Eight of these support a 9.6 kg blower: four when it lies flat, four when it stands on end.

- Seat: a round cup with a flat floor, 20.4 mm across. It is 3 mm deep under the base and 6 mm deep on the edge.
- Spigot: 8 mm across and 4.5 mm high in the middle of the cup, cored for a 4 mm screw.
- Under the base a ring stands 6 mm proud of the housing and must stay clear of the floor.
- Load: 24 N each at rest; up to 240 N when the unit is set down hard on two feet.
- The feet must not slip or mark, must damp a motor's hum, and must not work loose.
- Wet floors, cleaning agents.
- 160,000 a year.

Water and cleaning agents suggest EPDM. Compression moulding suits a small, thick rubber part, and one shape serves all eight places.

The foot is 20 mm across and 12 mm high. Under the base it stands 9 mm proud, so the ring clears the floor by 3 mm.

An 8.6 mm hole passes the spigot. The web round it is 5.1 mm thick, against the spigot's 4.5 mm. A 12 mm washer is screwed down until it seats on the spigot, which squeezes the rubber by 0.6 mm, about an eighth. The screw is tight on a hard stop, and the rubber is held without being crushed.

A 12.4 mm recess takes the washer and screw. The head ends 3.2 mm inside the sole, so it can't scratch a floor. The wall round the recess has about 170 mm² of section, so 240 N gives 1.4 MPa for an instant.

The part in CadQuery (millimetres):

```python
"""Foot."""

import cadquery as cq

PLAY = 0.3
FOOT_D = 20
FOOT_H = 12
SPIGOT_D = 8
FOOT_WEB = 5.1
WASHER_D = 12

hole, recess = SPIGOT_D / 2 + PLAY, WASHER_D / 2 + 0.2

result = (
    cq.Workplane("XZ")
    .polyline([
        (hole, 0),
        (FOOT_D / 2, 0),
        (FOOT_D / 2 - 0.4, FOOT_H),
        (recess + 0.2, FOOT_H),
        (recess, FOOT_WEB),
        (hole, FOOT_WEB),
    ])
    .close()
    .revolve(360, (0, 0, 0), (0, 1, 0))
)

# outer rim, then the mouth of the recess
result = result.faces(">Z").edges(cq.selectors.RadiusNthSelector(-1)).fillet(2)
result = result.faces(">Z").edges(cq.selectors.RadiusNthSelector(0)).fillet(0.5)
```
